Each axle of a small toy car carries two push-on wheels and a sprocket, and has to turn them without keys or glue. From the car's middle, it runs in brass eyelets of 3.5 mm bore at 23.6 to 27.1 mm on either side, the sprocket and wheels have 3 mm hexagon sockets, the wheel sockets end at 48.6 mm, and a barb 0.25 mm high in each wheel needs a wall to catch on at 42 mm. With 13 N on each tyre at 47.6 mm and up to 102 mN m of torque, it works indoors in children's hands under toy limits on lead, and 100,000 a year are called for. The car's centre shaft is of the same bar with the same end grooves, but 101.6 mm long, and whoever builds the car must be able to tell the two apart.

Hexagon sockets ask for hexagon bar, 3 mm across flats. It carries torque anywhere along its length, and its 3.46 mm corners run in the 3.5 mm eyelets. The axle is then little more than a sawn length. Unleaded C10C steel meets the toy limits, and nickel plating keeps off rust.

The length is 97 mm, which stops 0.1 mm short of each socket's floor. The ends are chamfered to find the sockets.

Bending is constant between the eyelets: 13 x 20.5 = 267 N mm. That is about 95 MPa in the full bar and 267 / 2.16 = 124 MPa at the ring in the middle.

A ring groove near each end, 2.4 mm in diameter and 1.2 mm wide, has its outer wall at 42 mm. It is 0.3 mm deep below the flats, enough for the barb. Even if all the torque passed through it, the shear stress would be 38 MPa. A shallow ring of 2.8 mm diameter runs round the middle, and marks the axle off from the centre shaft, which has none.

CAD program (build123d, mm):

```python
"""Axle."""

from functools import cache
from math import cos, radians
from build123d import *

HEX = 3  # hexagon bar, across flats
AXLE_LENGTH = 97
SHAFT_CHAMFER = 0.4
GROOVE_D, GROOVE_WIDTH, GROOVE_Y = 2.4, 1.2, 42  # a wheel's barb catches on this ring groove's outer wall
MARK_D = 2.8  # the ring round the middle of an axle


def outline(points, radius=0, plane=Plane.XY):
    turning = sum(a[0] * b[1] - a[1] * b[0] for a, b in zip(points, [*points[1:], points[0]]))
    with BuildSketch(plane) as sketch:
        Polygon(*(points if turning > 0 else points[::-1]), align=None)
        if radius:
            fillet(sketch.vertices(), radius)
    return sketch.sketch


def hexagon(flats, z=0, at=(0, 0)):
    with BuildSketch(Plane.XY.offset(z)) as sketch:
        with Locations(at):
            RegularPolygon(flats / 2, 6, major_radius=False)
    return sketch.sketch


def hex_shaft(length, marked=False):
    corner, end = HEX / 2 / cos(radians(30)), length / 2
    tip = corner - SHAFT_CHAMFER
    grooves = [(side * (GROOVE_Y - GROOVE_WIDTH / 2), GROOVE_D) for side in (-1, 1)] + [(0, MARK_D)] * marked
    with BuildPart() as part:
        extrude(hexagon(HEX), end, both=True)
        revolve(outline([(0, -end), (tip, -end), (tip + 1, 1 - end), (tip + 1, end - 1), (tip, end), (0, end)], plane=Plane.XZ), Axis.Z, mode=Mode.INTERSECT)
        for z, d in grooves:
            with BuildSketch(Plane.XY.offset(z)):
                Circle(HEX)
                Circle(d / 2, mode=Mode.SUBTRACT)
            extrude(amount=GROOVE_WIDTH / 2, both=True, mode=Mode.SUBTRACT)
    return part.part


@cache
def make_axle():
    return hex_shaft(AXLE_LENGTH, marked=True)


result = make_axle()
```
